Design the common negative conductor in the hub of our electric cargo craft. Two battery leads feed it and eight consumers draw from it. In hover it passes 490 A, normally shared by both batteries; if one fails, all of it comes in at one lead.

Positions are polar from the hub's axis, all at 106 mm radius:
- three insulating posts, tapped M5, at 55, 170 and 270°; their tops are 20 mm above the floor
- eight cable lugs with M6 eyes at 33, 90, 147, 192, 237, 287, 303 and 348°
- two battery lugs with M8 eyes at 18 and 107°

Keep between radii 80 and 130 mm, since other live parts and pillars stand inside and outside. Once the hub is closed, a fitter reaches it only from above, through a round opening of 244 mm. Damp air gets in. We build 60 a year.

All terminals lie on one circle, so the natural shape is a flat ring, 188 mm inside and 236 mm outside. It lies wholly under the 244 mm opening.

A ring also gives the current two ways round. With one battery feeding 490 A, about 245 A goes each way through 24 x 3 = 72 mm² of copper, or 3.4 A/mm². Beside an M8 hole 40 mm² remains, which makes 6 A/mm² over a few millimetres.

Nobody can hold a nut under the ring, so the lug holes are sized for self-clinching nuts: 8.7 mm for M6 and 10.5 mm for M8. The nuts are pressed in from below, where the posts leave 20 mm. The three post holes are plain 5.5 mm.

The blank is laser-cut from 3 mm copper and drilled in a jig. It is tinned against damp and insulated everywhere but at the terminals.

The model, in CadQuery:

```python
"""Minus busbar."""

import math
import cadquery as cq

CLEAR = {3: 3.4, 4: 4.5, 5: 5.5, 6: 6.6, 8: 9}  # clearance holes
CLINCH = {4: (5.4, 7.9, 2), 6: (8.7, 11, 4), 8: (10.5, 12.7, 5.5)}  # self-clinching nuts: hole, body and its height
ARM_ANGLES = (90, 147, 192, 237, 303, 348, 33)
BUSBAR_T, BUSBAR_W = 3, 24
MINUS_R = 106
INSULATOR_ANGLES = (55, 170, 270)
INLET_ANGLES = (18, 107)
WINCH_LUG_ANGLE = 287


def polar(r, angle):
    return r * math.cos(math.radians(angle)), r * math.sin(math.radians(angle))


LUG_ANGLES = (*ARM_ANGLES, WINCH_LUG_ANGLE)

result = (
    cq.Workplane("XY")
    .circle(MINUS_R + BUSBAR_W / 2)
    .circle(MINUS_R - BUSBAR_W / 2)
    .extrude(BUSBAR_T)
    .faces(">Z")
    .workplane(origin=(0, 0, BUSBAR_T))
    .pushPoints([polar(MINUS_R, a) for a in INSULATOR_ANGLES])
    .hole(CLEAR[5], BUSBAR_T)
    .pushPoints([polar(MINUS_R, a) for a in LUG_ANGLES])
    .hole(CLINCH[6][0], BUSBAR_T)
    .pushPoints([polar(MINUS_R, a) for a in INLET_ANGLES])
    .hole(CLINCH[8][0], BUSBAR_T)
)
```
